This shaft carries the roll drive of a robot's forearm from a strain wave cup to the forearm's hub, with peaks of 43 N m. From the cup's mounting face, z runs forward. The cup has an 11 mm bore and six M3 screws on a 19 mm circle. A diamond-coated friction shim, counted as part of the cup, lets those screws hold the peak. A 30 × 42 × 7 ball bearing sits from z = 2.5 to 9.5, and a crossed-roller bearing of 50 mm bore starts at z = 60, shared with the hub. The hub is held by four M5 screws on a 36 mm circle, at −25, 50, 130 and 205°, and has a 24 × 13 mm slot centred 16 mm off the axis, at −90°. A wire lead 10.6 mm thick must coil about two turns round the shaft inside a wall of 45 mm radius, be tied to it, and leave through that slot. It should lie on a radius of at least 30 mm. Yearly need: 2,000.

Torque, two bearings and a coil of wire share 67 mm of length, so the shaft is turned from C45 with a step for each job. An 11 mm pilot centres the cup. A 30 mm seat with a 33 mm shoulder takes the ball bearing. At the front, a 58 mm disc backs the roller bearing, and a 4 mm spigot enters its bore, so the bearing itself centres the shaft.

The drum between them is 56 mm across and 29 mm long. It lays the middle of the lead on 28 + 5.3 = 33 mm radius. Two milled flats with M5 threads take the tie saddles.

Ahead of the drum the shaft narrows to 18 mm, so the lead can dip inward and enter the slot milled through the disc. That neck sees 16 × 43,000 / (π × 18³) = 38 MPa at the peak, which is low for C45. A film of oil protects it.

The part in build123d (millimetres):

```python
"""R shaft. The cup's mounting face is at z = 45 here, and z runs forward."""

import math
from collections import namedtuple
from build123d import *

STOCK = 3
LEAD_IN = 0.5
PILOT_PLAY = 0.01  # on every pilot that centres a strain wave set
PITCH = {3: 0.5, 4: 0.7, 5: 0.8, 6: 1, 8: 1.25, 10: 1.5, 12: 1.75, 14: 2}
TAP_DRILL = {3: 2.5, 4: 3.3, 5: 4.2, 6: 5, 8: 6.8, 10: 8.5, 12: 10.2}
CORD_LEAD, CORD_LEAD_ANGLE = 1.5, 30  # the mouth of a bore that an O-ring enters
WAVE_W = 6.5
CUP_L = 21.5
CUP_BOSS_D = 27
CUP_BORE = 11
CUP_PCD = 19
ROLL_BEARING = (50, 80, 13)
SUPPORT_BEARING = (30, 42, 7)
SUPPORT_SHOULDERS = (33, 40)
ELBOW_FRONT = -160
R_MOTOR_X = -42
R_WALL = 17
ROLL_SHOULDERS = (58, 72)
R_NECK, R_SHAFT_PCD, R_WAY, R_WAY_SLOT, R_SPIGOT = 18, 36, 16, (24, 13), 4  # the wrist motors' plugs pass the slot
R_DRUM_D, R_DRUM_Z, R_DRUM_FLAT, R_TIE_Z, R_TIE_ANGLES = 56, (55, 84), 20, 72, (225, 105)  # the wrist lead is coiled round this part of the R shaft
WAYS = {"+X": (1, 0, 0), "-X": (-1, 0, 0), "+Y": (0, 1, 0), "-Y": (0, -1, 0), "+Z": (0, 0, 1), "-Z": (0, 0, -1)}
CUT = Mode.SUBTRACT


def point(axis, level, u, v):
    """The point at level along an axis; u and v are the other two coordinates, in the order x, y, z."""
    return Vector({"X": (level, u, v), "Y": (u, level, v), "Z": (u, v, level)}[axis[-1]])


def at(way, level, spot=(0, 0)):
    """A place on a face that looks along way."""
    return Plane(point(way, level, *spot), x_dir=(0, 1, 0) if "X" in way else (1, 0, 0), z_dir=WAYS[way]).location


def on(way, level, spots):
    return [at(way, level, spot) for spot in spots]


def polar(r, angle, centre=(0, 0)):
    return centre[0] + r * math.cos(math.radians(angle)), centre[1] + r * math.sin(math.radians(angle))


def radial(r, angle, z):
    """A place on a cylinder round the z axis."""
    return Rot(0, 0, angle) * at("+X", r, (0, z))


def ring(pcd, count, start=0, centre=(0, 0)):
    return [polar(pcd / 2, start + 360 * k / count, centre) for k in range(count)]


def corners(w, h, centre=(0, 0)):
    return [(centre[0] + a * w / 2, centre[1] + b * h / 2) for a, b in ((-1, -1), (1, -1), (1, 1), (-1, 1))]


def span(u0, u1, v0, v1, r=0):
    return [(u0, v0, r), (u1, v0, r), (u1, v1, r), (u0, v1, r)]


def oblong(w, h, r=0, centre=(0, 0)):
    return [(u, v, r) for u, v in corners(w, h, centre)]


def bends(points):
    """Each corner with its radius and the directions of the sides before and after it."""
    spots = [Vector(p[0], p[1]) for p in points]
    for k, p in enumerate(points):
        yield spots[k], (p[2] if len(p) > 2 else 0), (spots[k] - spots[k - 1]).normalized(), (spots[(k + 1) % len(spots)] - spots[k]).normalized()


def outline(axis, level, points):
    """The face inside an outline, square to an axis."""
    def lift(p):
        return point(axis, level, p.X, p.Y)

    arcs, edges = [], []
    for p, r, a, b in bends(points):
        half = math.radians(a.get_angle(b)) / 2
        reach = r * math.tan(half)
        arcs.append((p - a * reach, p + (b - a).normalized() * (r / math.cos(half) - r) if r else None, p + b * reach))
    for k, (start, middle, end) in enumerate(arcs):
        if middle is not None:
            edges.append(Edge.make_three_point_arc(lift(start), lift(middle), lift(end)))
        following = arcs[(k + 1) % len(arcs)][0]
        if (following - end).length > 1e-6:
            edges.append(Edge.make_line(lift(end), lift(following)))
    return Face(Wire(edges))


def turned(profile, place=Location()):
    """A profile of (radius, z) revolved about the z axis of a place."""
    return Solid.revolve(outline("Y", 0, profile), 360, Axis.Z).moved(place)


def stepped(outside, inside=(), edge=0.3):
    """The profile of a turned piece from steps (diameter, from, to), with lead-ins on its outer corners."""
    bore = [(d / 2, z) for d, *ends in inside for z in ends] or [(0, outside[0][1]), (0, outside[-1][2])]
    profile = []
    for p, _, a, b in bends([(d / 2, z) for d, *ends in outside for z in ends] + bore[::-1]):
        broken = p.X > 0 and a.cross(b).Z > 0
        profile += [(q.X, q.Y) for q in ((p - a * edge, p + b * edge) if broken else (p,))]
    return profile


Facing = namedtuple("Facing", "way level points height frame", defaults=(STOCK + 3, Location()))
Bore = namedtuple("Bore", "place d depth cored fit island sealed", defaults=(0, False, 0, False))  # cored: the opening that is there before
Drilled = namedtuple("Drilled", "places d depth")
Tapped = namedtuple("Tapped", "places d depth fine", defaults=(0,))  # fine: the pitch of a fine thread


def tap_sizes(cut):
    """The pitch of a tapped hole, and its drill."""
    return (cut.fine, cut.d - cut.fine) if cut.fine else (PITCH[cut.d], TAP_DRILL[cut.d])


def pilot_depth(cut):
    """How deep the drill goes before a tap or a reamer."""
    return cut.depth + (2.5 * tap_sizes(cut)[0] if isinstance(cut, Tapped) else 1)


def lead_in(cut):
    """The depth of a fitted bore's chamfer, and its angle to the axis."""
    return (CORD_LEAD, CORD_LEAD_ANGLE) if cut.sealed else (LEAD_IN, 45)


def cutters(cut):
    """The metal that one feature takes away."""
    if isinstance(cut, Facing):
        return [Solid.extrude(outline(cut.way, cut.level, cut.points), Vector(WAYS[cut.way]) * cut.height).moved(cut.frame)]
    r = cut.d / 2
    if isinstance(cut, Bore):
        lead, angle = lead_in(cut)
        mouth = [(r, -lead), (r + lead * math.tan(math.radians(angle)), 0)] if cut.fit else [(r, 0)]
        return [turned([(cut.island / 2, 0), (cut.island / 2, -cut.depth), (r, -cut.depth), *mouth], cut.place)]
    end = [(0, -cut.depth)]
    if not isinstance(cut, Drilled):
        core = tap_sizes(cut)[1] / 2 if isinstance(cut, Tapped) else r - 0.1
        end = [(core, -cut.depth), (core, -pilot_depth(cut)), (0, -pilot_depth(cut))]
    hole = turned([(0, 0), (r, 0), (r, -cut.depth), *end])
    return [hole.moved(place) for place in cut.places]


def machine(cuts):
    """Takes the features out of the part that is being built, one after the other."""
    for cut in cuts:
        add(cutters(cut), mode=CUT)


R_SPLINE = R_WALL + WAVE_W
R_CUP = R_SPLINE + CUP_L
R_BEARING = R_MOTOR_X - ELBOW_FRONT - ROLL_BEARING[2]
R_SUPPORT = R_CUP + 2.5
R_SUPPORT_END = R_SUPPORT + SUPPORT_BEARING[2]
CUP_SCREWS, R_SHAFT_SCREWS = ring(CUP_PCD, 6), [polar(R_SHAFT_PCD / 2, angle) for angle in (-25, 50, 130, 205)]
R_WIRE_WAY = oblong(*R_WAY_SLOT, R_WAY_SLOT[1] / 2, (0, -R_WAY))
R_SHAFT = stepped([(CUP_BORE - PILOT_PLAY, R_CUP - 3, R_CUP), (CUP_BOSS_D, R_CUP, R_CUP + 1), (SUPPORT_BEARING[0], R_CUP + 1, R_SUPPORT_END),
                   (SUPPORT_SHOULDERS[0], R_SUPPORT_END, R_DRUM_Z[0]), (R_DRUM_D, *R_DRUM_Z), (R_NECK, R_DRUM_Z[1], R_BEARING - 7),
                   (ROLL_SHOULDERS[0], R_BEARING - 7, R_BEARING), (ROLL_BEARING[0], R_BEARING, R_BEARING + R_SPIGOT)])  # the spigot centres the cup on the bearing
R_DRUM_SADDLES = [radial(R_DRUM_FLAT, angle, R_TIE_Z) * Rot(0, 0, 90) for angle in R_TIE_ANGLES]
R_SHAFT_CUTS = [Tapped(on("-Z", R_CUP, CUP_SCREWS), 3, 7.5), Tapped(on("+Z", R_BEARING + R_SPIGOT, R_SHAFT_SCREWS), 5, R_SPIGOT + 9),
                Facing("+Z", R_BEARING - 8, R_WIRE_WAY, R_SPIGOT + 8),
                *(Facing("+Z", 0, span(-14, 18, -10, 10, 5.5), R_DRUM_D / 2 - R_DRUM_FLAT + 1, saddle) for saddle in R_DRUM_SADDLES), Tapped(R_DRUM_SADDLES, 5, 9)]
profile = R_SHAFT
cuts = R_SHAFT_CUTS

with BuildPart() as piece:
    revolve(outline("Y", 0, profile), axis=Axis.Z)
    machine(cuts)

result = piece.part
```
